Lower half of a toy quadcopter's slide-in battery pack. It enters along +y. Datum: craft centre, z from the ground; mm.

- Bay: 20.2 wide; rails, tops z = 15.4, inner faces x = ±7; floor z = 12.3, open 10 wide behind y = -12 for a thumb; front wall y = 16.1.
- Two catches, |x| 5 to 7.5, front faces y = -21.45, tops z = 13.7. They must hold the pack until a child frees it and draws it out, one-handed.
- Cell 17 x 35 x 7.5, front end y = 8.9, with a circuit board to y = 11.
- Socket: mouth y = 16, 6.2 wide, z 19.5 to 23.1; ears 8.8 wide, y 13.65 to 15.05. It is pushed rearward in plugging.
- Cover: 0.9 walls, meets at z = 19.5. Four hooks at x = ±6.6, 1.2 inside the end walls, barbs 0.6 long, catching at z = 18.15.
- 100,000 a year.

The latch decides the material. It must bend at every battery change, so I mould the tray in ABS, with the latch in one piece with it.

The latch is a tongue under the floor, 16 mm long, 9.4 mm wide and 1.2 mm thick. Square ears, 13.4 mm across, stand 1.1 mm deep before the catches. A 1.6 mm gap above lets the tip rise 1.4 mm and clear them. With the thumb 12.2 mm from the root, the strain is 3 x 1.2 x 1.4 / (12.2 x 35.8) = 1.2%, which ABS stands many times. Four ribs under the tongue give the thumb its grip for the pull.

The case is 19.8 x 46 mm with 0.9 mm walls. A lip 0.7 mm high locates the cover, and four lugs overlap its hooks by 0.5 mm. A low bulkhead with two posts behind the socket's ears takes the push of plugging in.

The part in FreeCAD (millimetres):

```python
"""Battery tray."""

import math
import FreeCAD as App
import Part
from FreeCAD import Vector

LOWER_DRAFT = 8
RIB_DRAFT = 1
SHUT_OFF = 3  # the lean of faces that run on where the halves of a mould shut on each other
CORNERS = [(-1, 1), (1, 1), (1, -1), (-1, -1)]  # front left, front right, rear right, rear left
LIP_THICK = 0.38
LIP_HEIGHT = 0.7
PACK_REAR, PACK_FRONT, PACK_WIDTH = -30, 16, 19.8
PACK_BOTTOM, PACK_SEAM, PACK_TOP, PACK_WALL, PACK_EDGE_R, PACK_CORNER_R = 15.4, 19.5, 25.8, 0.9, 0.8, 1.4  # 8.6 x 18 inside: the cell may swell by 12%
PACK_MIDDLE, PACK_LENGTH = (PACK_FRONT + PACK_REAR) / 2, PACK_FRONT - PACK_REAR
SNAP_X = 6.6
SNAP_WIDTH = 3.2
SNAP_GAP = 1.2
SNAP_PAD = 0.2
SNAP_Z = 18.2
LATCH_TIP = -21.3
LATCH_ROOT = -5.3
LATCH_WIDTH = 9.4
LATCH_THICK = 1.2
LATCH_GAP = 1.6
LATCH_TOP = PACK_BOTTOM - LATCH_GAP
LATCH_BOTTOM = LATCH_TOP - LATCH_THICK
EAR_SPAN = 13.4
EAR_LENGTH = 3.5
GRIP_Y = -17.5
GRIP_PITCH = 2.1
GRIP_HEIGHT = 1.9
POWER_WIDTH = 6.2
POWER_HEIGHT = 3.6
POWER_EAR_WIDTH = 8.8
POWER_EAR = 1.4


def corners(x, y, z=0):
    return [(a * x, b * y, z) for a, b in CORNERS]


def outline(plan, z, inset=0.0):
    """The wire at height z of a plan (x0, x1, y0, y1, corner radius), less the inset."""
    x0, x1, y0, y1, r = plan
    x0, x1, y0, y1 = x0 + inset, x1 - inset, y0 + inset, y1 - inset
    if r == 0:
        return Part.makePolygon([Vector(x0, y0, z), Vector(x1, y0, z), Vector(x1, y1, z), Vector(x0, y1, z), Vector(x0, y0, z)])
    r -= inset
    up = Vector(0, 0, 1)
    return Part.Wire([
        Part.makeLine(Vector(x0 + r, y0, z), Vector(x1 - r, y0, z)),
        Part.makeCircle(r, Vector(x1 - r, y0 + r, z), up, 270, 360),
        Part.makeLine(Vector(x1, y0 + r, z), Vector(x1, y1 - r, z)),
        Part.makeCircle(r, Vector(x1 - r, y1 - r, z), up, 0, 90),
        Part.makeLine(Vector(x1 - r, y1, z), Vector(x0 + r, y1, z)),
        Part.makeCircle(r, Vector(x0 + r, y1 - r, z), up, 90, 180),
        Part.makeLine(Vector(x0, y1 - r, z), Vector(x0, y0 + r, z)),
        Part.makeCircle(r, Vector(x0 + r, y0 + r, z), up, 180, 270),
    ])


def drafted(plan, z0, z1, angle):
    """The plan drawn from z0 to z1; its sides lean in toward z1 by the angle, or out if that is negative."""
    lean = abs(z1 - z0) * math.tan(math.radians(angle))
    return Part.makeLoft([outline(plan, z0), outline(plan, z1, lean)], True, True)


def block(x0, x1, y0, y1, z0, z1, angle=RIB_DRAFT):
    """A drafted block that has these sizes at z0."""
    return drafted((x0, x1, y0, y1, 0), z0, z1, angle)


def across(points, width):
    """An outline of (y, z) drawn to this width, about x = 0."""
    wire = Part.makePolygon([Vector(-width / 2, y, z) for y, z in points + points[:1]])
    return Part.Face(wire).extrude(Vector(width, 0, 0))


def pack_plan(inset):
    return (inset - PACK_WIDTH / 2, PACK_WIDTH / 2 - inset, PACK_REAR + inset, PACK_FRONT - inset, PACK_CORNER_R - inset)


def pack_half(side, inset=0.0):
    """The battery case above (1) or below (-1) its seam, less the inset."""
    end = (PACK_TOP if side > 0 else PACK_BOTTOM) - side * inset
    half = drafted(pack_plan(inset), PACK_SEAM, end, RIB_DRAFT)
    edges = [e for e in half.Edges if abs(e.CenterOfMass.z - end) < 1e-4]
    return half.makeFillet(max(PACK_EDGE_R - inset, 0.25), edges)


def snap_places():
    """On the inside of the case's two end walls, with +y toward the wall."""
    return [App.Placement(Vector(x, PACK_MIDDLE + y, 0), App.Rotation(Vector(0, 0, 1), 0 if y > 0 else 180))
            for x, y, _ in corners(SNAP_X, PACK_LENGTH / 2 - PACK_WALL)]


def latch_gap(width=EAR_SPAN + 1):
    """The room between the tray's floor and its latch."""
    return across([(LATCH_TIP - 0.5, LATCH_TOP), (LATCH_ROOT - 0.4, LATCH_TOP), (LATCH_ROOT + 0.1, LATCH_TOP + 0.4), (LATCH_ROOT + 0.7, PACK_BOTTOM), (LATCH_TIP - 0.5, PACK_BOTTOM)], width)


def tray_skin():
    """With the latch under it: a tongue whose square ears stand before the bay's catches. The thumb presses its ribs up, and draws the pack out by them."""
    inside = PACK_BOTTOM + 0.3
    tongue = across([(LATCH_TIP, LATCH_BOTTOM), (LATCH_ROOT + 0.6, LATCH_BOTTOM), (LATCH_ROOT + 2.4, inside), (LATCH_TIP, inside)], LATCH_WIDTH)
    ears = across([(LATCH_TIP, LATCH_BOTTOM), (LATCH_TIP + EAR_LENGTH - 1, LATCH_BOTTOM), (LATCH_TIP + EAR_LENGTH, LATCH_BOTTOM + 0.6), (LATCH_TIP + EAR_LENGTH, LATCH_TOP), (LATCH_TIP, LATCH_TOP)], EAR_SPAN)
    skin = tongue.fuse(ears).removeSplitter().cut(latch_gap())
    skin = skin.fuse(pack_half(-1)).removeSplitter()
    rib = block(0.4 - LATCH_WIDTH / 2, LATCH_WIDTH / 2 - 0.4, -0.5, 0.5, LATCH_BOTTOM, LATCH_BOTTOM - GRIP_HEIGHT, 3)
    ribs = [rib.translated(Vector(0, GRIP_Y + (i - 1.5) * GRIP_PITCH, 0)) for i in range(4)]
    return skin.multiFuse(ribs).removeSplitter()


def socket_notch(bottom, top, angle):
    return block(-POWER_WIDTH / 2 - 0.03, POWER_WIDTH / 2 + 0.03, PACK_FRONT - 2, PACK_FRONT + 1, bottom, top, angle)


def tray_fittings():
    """A lip that locates the cover, four lugs for its hooks, and a bulkhead with two posts behind the socket's ears."""
    floor, ears, post_x = PACK_BOTTOM + PACK_WALL / 2, PACK_FRONT - PACK_WALL - POWER_EAR - 0.15, POWER_WIDTH / 2 + 0.05
    lug_y = 0.1 - SNAP_GAP
    lug = block(-SNAP_WIDTH / 2, SNAP_WIDTH / 2, lug_y, 0.3, PACK_SEAM, floor, -0.5)
    lug = lug.makeChamfer(0.5, [e for e in lug.Edges if abs(e.CenterOfMass.z - PACK_SEAM) < 1e-4 and abs(e.CenterOfMass.y - lug_y) < 1e-4])

    lip = drafted(pack_plan(PACK_WALL - LIP_THICK), PACK_SEAM, PACK_SEAM + LIP_HEIGHT, LOWER_DRAFT)
    lip = lip.cut(drafted(pack_plan(PACK_WALL), PACK_SEAM, PACK_SEAM + LIP_HEIGHT, -RIB_DRAFT))
    lip = lip.cut(socket_notch(PACK_SEAM, PACK_TOP, -RIB_DRAFT))

    fittings = [lug.transformed(place.toMatrix()) for place in snap_places()]
    fittings.append(block(-post_x - 0.5, post_x + 0.5, ears - PACK_WALL, ears - 0.1, PACK_SEAM, floor, -0.5))
    for x0, x1 in ((-POWER_EAR_WIDTH / 2, -post_x), (post_x, POWER_EAR_WIDTH / 2)):
        fittings.append(block(x0, x1, ears - 2.1, ears, PACK_SEAM + POWER_HEIGHT - 0.5, floor, -0.5))
    return lip.multiFuse(fittings).removeSplitter()


def tray_openings():
    """Where the mould's steel reaches the catching faces of the lugs."""
    window = block(-SNAP_WIDTH / 2 - 0.1, SNAP_WIDTH / 2 + 0.1, -SNAP_GAP, -SNAP_PAD, SNAP_Z, PACK_BOTTOM - 0.5, -SHUT_OFF)
    return Part.makeCompound([window.transformed(place.toMatrix()) for place in snap_places()])


tray = tray_skin().cut(pack_half(-1, PACK_WALL))
tray = tray.fuse(tray_fittings()).removeSplitter()
tray = tray.cut(tray_openings()).removeSplitter()

result = tray
Part.show(result)
```
